This is the body of a small linear axis; it carries a guide rail and encloses the moving carriage. Heights are from the mounting face.
- Outside 32 x 32 mm; 293.5 mm between the end caps.
- Clamp grooves 2.6 wide, 1.7 deep, 4.9 from the corners: underside, top, low on both sides.
- Switch grooves in both sides at height 20.8: mouth 4.9, floor 6, depth 2.5.
- Rail 9 wide, 270 long, underside at 4.5, middle 155.5 from the drive end, held true sideways; 14 M3 screws, 20 apart, reach down to 0.5.
- Carriage inside: guide block 20 wide from 6.5 to 14.5, 22.2 wide from 13.1 to 18.4, radius 9.8 about height 20, with a 10.2 neck out through the top.
- Sealing strip 16 wide, lying at 31.7 on two magnetic strips 2 x 1.
- Each cap: M3 screws at ±12.5, heights 8.5 and 28, reaching 8.1 in; 2 mm dowels at ±13.6, height 15, 5.5 in.
- Carriage load 300 N vertical or 1.3 Nm roll.
- 6,000 a year.

Everything but the rail's seat and the ends is constant along the length, so the part is extruded in 6063-T6, sawn and anodised. The 11.4 mm slot at the top leaves the carriage's neck 0.6 mm a side. It also lets a cutter, the rail and its screws in from above.

An extruded floor is not true enough for a rail. It is extruded at 5.3 mm and milled to 4.5 over a width of 9.1 mm. One flank of that seat touches the rail and sets its line; the 0.1 mm of play lies on the other side.

The cap screws go into ports that are part of the section, open to the inside. They need only tapping, 10 mm deep, and the die needs no closed chambers. The room widens to 23.2 mm at the carriage's foot, 0.5 mm clear a side, and stays 21 mm elsewhere to keep metal behind the switch grooves. The dowel holes are blind and reamed from the rail's seat, so the caps line up with the guide.

The part in build123d (millimetres):

```python
"""Profile."""

import math
from build123d import *

STROKE = 200
SIZE = 32  # width and height of the profile
PROFILE_L = STROKE + 93.5
DRIVE_CAP_T = 10.5
OVERRUN = 0.5  # from each end of the stroke to its buffer
PROFILE_R = 1.2
ROOM_W, ROOM_FLOOR, ROOM_ROOF = 21, 5.3, 29.3
FOOT_ROOM = (23.2, 12.3, 18.9, 0.6)  # for the carriage's foot: width, bottom, top, radius
SLOT_W = 11.4
BED_W, BED_Z = 17.6, 31.7  # the recess in which the cover strip lies
MAGNET_STRIP_T = 1
MAGNET_GROOVE_W = 2.25
MAGNET_STRIP_X = (BED_W - MAGNET_GROOVE_W) / 2
GROOVE_W, GROOVE_DEEP, GROOVE_EDGE = 2.6, 1.7, 4.9  # for the mounting clamps
WAIST_Z, WAIST_H, WAIST_DEEP = 17.2, 16.4, 0.25
SWITCH_Z, SWITCH_W, SWITCH_FLOOR_W, SWITCH_DEEP = 20.8, 4.9, 6, 2.5  # for the switch brackets
MARK_X, MARK_W, MARK_DEEP = 4.45, 1.5, 0.3  # shallow grooves in the underside
PORT_X, PORT_LOW, PORT_HIGH = 12.5, 8.5, 28
PORTS = [(side * PORT_X, z) for z in (PORT_LOW, PORT_HIGH) for side in (-1, 1)]
PORT_D, PORT_OPEN, PORT_THREAD = 2.5, 70, 10
DOWEL_D, DOWEL_L, DOWEL_PROUD = 2, 8, 2.5  # ISO 8734; two in each end put the cap's bearing on the nut's line
DOWELS = [(side * 13.6, 15) for side in (-1, 1)]  # within 0.02 of the rail's seat and datum flank
DOWEL_GRIP = 0.01
DOWEL_DRILL_D, DOWEL_SPARE, DOWEL_UNREAMED, DOWEL_LEAD = 1.85, 0.3, 0.55, 0.15  # every dowel hole is blind
RAIL_L = STROKE + 70
RAIL_W = 9
RAIL_H = 5.5
RAIL_PITCH = 20
RAIL_HOLES = RAIL_L // RAIL_PITCH + 1
RAIL_Z, RAIL_SEAT_W = 4.5, 9.1  # the rail lies against the seat's datum flank, at +x
FIXED_W = 7
FIXED_Y = 0
RETAINER_L = 5
COLLAR_PROUD = 5
COLLAR_L = COLLAR_PROUD + FIXED_Y + FIXED_W + RETAINER_L
NUT_L = 20
BODY_FRONT = 27.5
NUT_Y = -BODY_FRONT - NUT_L  # the nut's front face, which meets the near buffer
BUFFER_T = 6
RETAINER_Y = COLLAR_L - COLLAR_PROUD
HOME_Y = RETAINER_Y + BUFFER_T + OVERRUN - NUT_Y
RAIL_Y = HOME_Y + STROKE / 2
RAIL_SCREW_YS = [RAIL_Y + (k - (RAIL_HOLES - 1) / 2) * RAIL_PITCH for k in range(RAIL_HOLES)]
UP = (Align.CENTER, Align.CENTER, Align.MIN)


def across(y, z=0):
    """The plane across the axis at y; its normal points to the drive end."""
    return Plane((0, y, z), x_dir=(1, 0, 0), z_dir=(0, -1, 0))


def panel(width, bottom, top, radius, x=0):
    """A rounded rectangle between two heights."""
    with BuildSketch(mode=Mode.PRIVATE) as shape:
        with Locations((x, (bottom + top) / 2)):
            RectangleRounded(width, top - bottom, radius)
    return shape.sketch


def turned(outline):
    """A solid of revolution about z through points (radius, z)."""
    with BuildPart(mode=Mode.PRIVATE) as solid:
        with BuildSketch(Plane.XZ):
            with BuildLine():
                Polyline(outline, close=True)
            make_face()
        revolve(axis=Axis.Z)
    return solid.part


def dowel_hole(d, reamed):
    """A chamfered blind hole under z = 0, drilled a little deeper than it is reamed."""
    drill, drilled = DOWEL_DRILL_D / 2, reamed + DOWEL_UNREAMED
    return turned([(0, 0), (d / 2 + DOWEL_LEAD, 0), (d / 2, -DOWEL_LEAD), (d / 2, -reamed), (drill, -reamed), (drill, -drilled), (0, -drilled)])


def profile_section():
    """The section as it leaves the extrusion die."""
    half, wall = SIZE / 2, SIZE / 2 - WAIST_DEEP
    with BuildSketch(mode=Mode.PRIVATE) as section:
        add(panel(SIZE, 0, SIZE, PROFILE_R))
        with Locations((0, (ROOM_FLOOR + ROOM_ROOF) / 2)):
            Rectangle(ROOM_W, ROOM_ROOF - ROOM_FLOOR, mode=Mode.SUBTRACT)
        fillet(section.vertices(Select.LAST).group_by(Axis.Y)[-1], 3)
        fillet(section.vertices().filter_by_position(Axis.Y, ROOM_FLOOR - 0.01, ROOM_FLOOR + 0.01), 1)
        add(panel(*FOOT_ROOM), mode=Mode.SUBTRACT)
        with Locations((0, SIZE)):
            Rectangle(SLOT_W, SIZE, mode=Mode.SUBTRACT)
            Rectangle(BED_W, 2 * (SIZE - BED_Z), mode=Mode.SUBTRACT)
        with Locations((MAGNET_STRIP_X, BED_Z)):
            Rectangle(MAGNET_GROOVE_W, 2 * MAGNET_STRIP_T, mode=Mode.SUBTRACT)
        with Locations((half - GROOVE_EDGE, 0), (half - GROOVE_EDGE, SIZE), Location((half, GROOVE_EDGE), 90)):
            RectangleRounded(GROOVE_W, 2 * GROOVE_DEEP, 0.9, mode=Mode.SUBTRACT)
        with Locations(Location((half, WAIST_Z), 90)):
            Trapezoid(WAIST_H, WAIST_DEEP, 30, align=(Align.CENTER, Align.MIN), mode=Mode.SUBTRACT)
        flank = math.degrees(math.atan2(SWITCH_DEEP, (SWITCH_FLOOR_W - SWITCH_W) / 2))
        with Locations(Location((wall - SWITCH_DEEP, SWITCH_Z), -90)):
            Trapezoid(SWITCH_FLOOR_W, SWITCH_DEEP + 1, flank, align=(Align.CENTER, Align.MIN), mode=Mode.SUBTRACT)
        fillet(section.vertices(Select.LAST), 0.4)
        with Locations((MARK_X, 0)):
            Trapezoid(MARK_W, MARK_DEEP, 40, align=(Align.CENTER, Align.MIN), mode=Mode.SUBTRACT)
        for height, aim in ((PORT_LOW, 180), (PORT_HIGH, 205)):  # screw ports, open to the inside
            with Locations(Location((PORT_X, height), aim)):
                Circle(PORT_D / 2, mode=Mode.SUBTRACT)
                spread = 5 * math.tan(math.radians(PORT_OPEN / 2))
                Polygon((0, 0), (5, -spread), (5, spread), align=None, mode=Mode.SUBTRACT)
        mouths = [(half - GROOVE_EDGE + way * GROOVE_W / 2, z) for way in (-1, 1) for z in (0, SIZE)]
        mouths += [(half, GROOVE_EDGE + way * GROOVE_W / 2) for way in (-1, 1)] + [(SLOT_W / 2, ROOM_ROOF)]
        mouths += [(ROOM_W / 2, z) for z in FOOT_ROOM[1:3]]
        fillet([section.vertices().sort_by_distance(corner)[0] for corner in mouths], 0.3)
        split(bisect_by=Plane.YZ)
        mirror(about=Plane.YZ)
    return section.sketch


with BuildPart() as profile:
    with BuildSketch(across(0)):
        add(profile_section())
    extrude(amount=-PROFILE_L)
    with Locations(((RAIL_W - RAIL_SEAT_W) / 2, PROFILE_L / 2, RAIL_Z)):  # milled seat of the rail
        Box(RAIL_SEAT_W, PROFILE_L, RAIL_H, align=UP, mode=Mode.SUBTRACT)
    with Locations([(0, y - DRIVE_CAP_T, 0) for y in RAIL_SCREW_YS]):  # M3
        Hole(1.5, ROOM_FLOOR)
    with Locations(across(0), across(PROFILE_L)), Locations(PORTS):  # M3
        Hole(1.5, PORT_THREAD)
    with Locations(across(0), across(PROFILE_L).rotated((0, 0, 180))), Locations(DOWELS):
        add(dowel_hole(DOWEL_D - DOWEL_GRIP, DOWEL_L - DOWEL_PROUD + DOWEL_SPARE), mode=Mode.SUBTRACT)

result = profile.part
```
